A child's boot stands on a metal plate under an exoskeleton's leg. On the side facing the other foot, a small clip must keep the edge of the boot's sole from lifting or shifting. Origin: the clip's screw axis on the plate's top face, x pointing away from the boot.

- Sole: its edge stands at x = −5.5 and is 3 mm high above the plate. It projects 2 mm from the leather upper, which swells by about 1 mm just above it.
- Plate: ends at x = 4.5. Nothing may stand beyond that, since the other foot swings past.
- Screw: 2.9 mm tapping screw from below, reaching z = 7.5.
- The main hold on the boot is elsewhere; this clip only guards the edge.
- Environment: floor dust, scuffs, occasional damp shoes.
- Quantity: 20 a year.

The clip is a block with a hook. Its inner face stands against the sole's edge at x = −5.5, and at 3 mm height a lip reaches 1.5 mm over the sole. That leaves 0.5 mm to the leather. Above the lip the face leans away from the boot, so the swelling upper does not rub.

Its back stands at x = 4, inside the plate's edge, with its top and bottom edges rounded toward the other foot. The upright edges at the back's two ends are rounded to 3 mm, because a foot that swings past meets them first and could catch on square ones. The block is 16 mm long and 16 mm high. A 2.3 mm pilot hole, 12 mm deep, takes the screw from below with depth to spare, and the screw cuts its own thread.

Sintered PA12 is tough enough for scuffs and needs no tool for the undercut hook. It is dyed black.

The part in CadQuery (millimetres):

```python
"""Inner clip."""

import cadquery as cq

PILOT = 2.3  # for 2.9 mm screws that cut their own thread in the printed pieces
HEEL_TREAD = 2
HEEL_PLATE = 8
SOLE_THICK = 13
HEEL_REBATE = HEEL_TREAD + HEEL_PLATE

back = 4
top = 16

welt, edge, hook = SOLE_THICK - HEEL_REBATE, -5.5, -7

part = (
    cq.Workplane("XZ")
    .polyline([(edge, 0), (back, 0), (back, top), (edge + 1, top), (hook, welt + 1.5), (hook, welt), (edge, welt)])
    .close()
    .extrude(8, both=True)
)
part = part.faces(">Z").edges("<X").fillet(1)
part = part.edges(">X and <Z").fillet(1)
part = part.edges(">X and >Z").fillet(3)

# rounds the upright edges that the other foot swings past
outline = (
    cq.Workplane("XY")
    .moveTo((hook + back) / 2, 0)
    .rect(back - hook, 16)
    .extrude(top)
    .edges("|Z and >X")
    .fillet(3)
)
part = part.intersect(outline)

part = part.cut(cq.Workplane("XY").circle(PILOT / 2).extrude(12))

result = part
```
